Wanted: the shaft for a drone's outer-rotor motor, with the propeller bolted straight on the rotating bell. Heights count up from the underside of the lower bearing.

- Two ball bearings with 12 mm bores sit at 0 to 6 and 17 to 23 mm.
- The bell's hub has a 12.47 mm bore from 23 to 34.3 mm, then a recess 14.7 mm across up to the propeller's seat at 36.8.
- On that seat lie a plate with an 8.2 mm bore, 3 mm thick, and a spacer with an 8 mm bore. The shaft centres both.
- The propeller lifts the bell with up to 147 N. The shaft passes this to the underside of the lower inner ring, with end play that can be adjusted.
- Torque goes from bell to propeller directly.
- A circuit board lies 5.5 mm below the datum.
- Up to 4,400 rpm, outdoors, with water about; 1,800 a year.

Thrust, not torque, shapes this shaft: the bell pushes it up, and it must hang on to the lower bearing. A head 14.5 mm across and 1.8 thick sits in the bell's recess and takes the lift. At the bottom a groove 9 mm across holds a standard clip, with a shim above it to set the end play. The groove's core sees only 147 N / 64 mm² = 2.3 MPa.

The 12 mm journal passes freely through the bell's bore. Above it a 12.5 mm seat presses in with 0.03 mm of interference, so the shaft goes in from the top in one stroke.

Above the head a 7.9 mm pilot rises 8 mm over the seat and centres plate and spacer; a cone thickens its root. The lower end stops 2 mm above the circuit board.

Stainless 420 resists water and can be hardened. The piece is turned, hardened and ground, with the journal to h6 for the bearings.

CAD program (build123d, mm):

```python
"""Motor shaft. The brief's datum, the underside of the lower bearing, lies at z = 18 here."""

from build123d import *

BEARING_BORE = 12
BEARING_W = 6
BEARING_ZS = (18, 35)
BELL_SEAT = 54.8
SHAFT_END, SHAFT_HEAD_D, SHAFT_HEAD_H, PILOT_D, PILOT_TOP, PILOT_ROOT = 14.5, 14.5, 1.8, 8, BELL_SEAT + 8, 0.7
SHAFT_SEAT_D = 12.5  # in the bell; the journal passes through it freely
CLIP_D, CLIP_T = 9, 1.1  # DIN 6799
SHIM_T = 0.3


def outline(points, plane=Plane.XY, corner=0):
    with BuildSketch(plane) as sketch:
        area = sum(a[0] * b[1] - a[1] * b[0] for a, b in zip(points, [*points[1:], points[0]]))
        Polygon(*(points if area > 0 else points[::-1]), align=None)
        if corner:
            fillet(sketch.vertices(), corner)
    return sketch.sketch


def spin(profile, axis=Axis.Z, mode=Mode.ADD):
    """Revolves (radius, place along the axis) points."""
    if axis == Axis.X:
        revolve(outline([(x, r) for r, x in profile]), axis, mode=mode)
    else:
        revolve(outline(profile, Plane.XZ), axis, mode=mode)


HUB_LIP_Z = BEARING_ZS[1] + BEARING_W
HEAD_TOP = BELL_SEAT - PILOT_ROOT
HEAD_Z = HEAD_TOP - SHAFT_HEAD_H
CLIP_TOP = BEARING_ZS[0] - SHIM_T
CLIP_Z = CLIP_TOP - CLIP_T
SHAFT_OUTSIDE = [(BEARING_BORE / 2 - 0.4, SHAFT_END), (BEARING_BORE / 2, SHAFT_END + 0.4), (BEARING_BORE / 2, HUB_LIP_Z + 0.3),
                 (SHAFT_SEAT_D / 2, HUB_LIP_Z + 1), (SHAFT_SEAT_D / 2, HEAD_Z), (SHAFT_HEAD_D / 2, HEAD_Z),
                 (SHAFT_HEAD_D / 2, HEAD_TOP), (PILOT_D / 2 + PILOT_ROOT, HEAD_TOP), (PILOT_D / 2 - 0.05, BELL_SEAT), (PILOT_D / 2 - 0.05, PILOT_TOP - 0.8),
                 (PILOT_D / 2 - 0.85, PILOT_TOP)]

with BuildPart() as part:
    spin([(0, SHAFT_END), *SHAFT_OUTSIDE, (0, PILOT_TOP)])
    spin([(CLIP_D / 2, CLIP_Z - 0.05), (BEARING_BORE, CLIP_Z - 0.05), (BEARING_BORE, CLIP_TOP), (CLIP_D / 2, CLIP_TOP)], mode=Mode.SUBTRACT)

result = part.part
```
